The forked forearm of a welding robot has a shallow room on each side, one for a belt and one for wound leads. Each room needs a cover.

Datum: the wrist's swing axis; x forward along the forearm, z up.

- Both sides have M3 threads at x/z = -179.5/±16, -130/±39, -80/±39, -30/±39 and 33/±30 mm.
- The largest opening runs from x = -176 to 39.5 mm and, round the axis, to z = ±39.5 mm.
- The side faces allow a cover from x = -186 to 45 mm and z = ±43 mm.
- A 1 mm gasket lies under it. On the belt side, a turning shaft ends 1 mm below the cover's inner face. On the other side, a drum that turns with the wrist also ends 1 mm below it, and the leads wound round the drum lie 0.5 mm below it.
- Spatter, dust and the odd knock from a workpiece.
- Two per robot, 600 a year; one part for both sides is wanted.

Both sides share one screw pattern, symmetrical about the forearm's centre line. A flat plate with the same symmetry therefore fits either side when turned over, and one laser program serves all 600 a year.

The outline is 227 × 86 mm, with 16 mm corners at the rear and 26 mm at the front. It reaches 3.5 mm past the largest opening at the front and at top and bottom. The gasket's least land is 1.8 mm, between the two rear screw holes and the opening; the screws press it hardest there, which is enough against dust and spatter.

A shaft turns only 1 mm below, and on the other side the leads lie 0.5 mm below, so the plate must not bow inward. I use 3 mm 5052 sheet and all ten M3 screws, 50 to 64 mm apart along the sides. A hard knock could still dent it onto the shaft or the leads; a pressed-out dome would avoid that but needs a tool. Powder coat finishes it.

CAD program (CadQuery, mm):

```python
"""Fork cover. The brief's swing axis is at x = 682 (FOREARM_L); y lies along the brief's z, and z runs outward from the cover's inner face."""

import math
import cadquery as cq

CLEAR = {3: 3.4, 4: 4.5, 5: 5.5, 6: 6.6, 8: 9, 10: 11, 12: 13.5, 16: 18}  # ISO 273, medium, except M16, which has 17.5 there

FOREARM_L = 682
FORK_COVER = [(514, -27, 16), (FOREARM_L + 17, -17, 26), (FOREARM_L + 17, 17, 26), (514, 27, 16)]
FORK_COVER_T = 3
FORK_SPOTS = [(x, side * z) for x, z in ((502.5, 16), (552, 39), (602, 39), (652, 39), (FOREARM_L + 33, 30)) for side in (-1, 1)]


def tangents(circles):
    """For each circle of a chain: where the outline meets it, its arc's middle, and where it leaves."""
    normals = [math.atan2(b[1] - a[1], b[0] - a[0]) - math.acos((a[2] - b[2]) / math.dist(a[:2], b[:2])) for a, b in zip(circles, circles[1:] + circles[:1])]
    arcs = []
    for (u, v, r), start, end in zip(circles, normals[-1:] + normals, normals):
        turn = (end - start) % math.tau
        arcs.append([(u + r * math.cos(t), v + r * math.sin(t)) for t in (start, start + turn / 2, end)])
    return arcs


def outline(circles):
    """The outline around a chain of circles joined by their tangents."""
    arcs = tangents(circles)
    wire = cq.Workplane("XY").moveTo(*arcs[-1][2])
    for start, middle, end in arcs:
        wire = wire.lineTo(*start).threePointArc(middle, end)
    return wire.close()


cover = (
    outline(FORK_COVER)
    .extrude(FORK_COVER_T)
    .faces(">Z")
    .workplane(origin=(0, 0, 0))
    .pushPoints(FORK_SPOTS)
    .hole(CLEAR[3])
)

result = cover
```
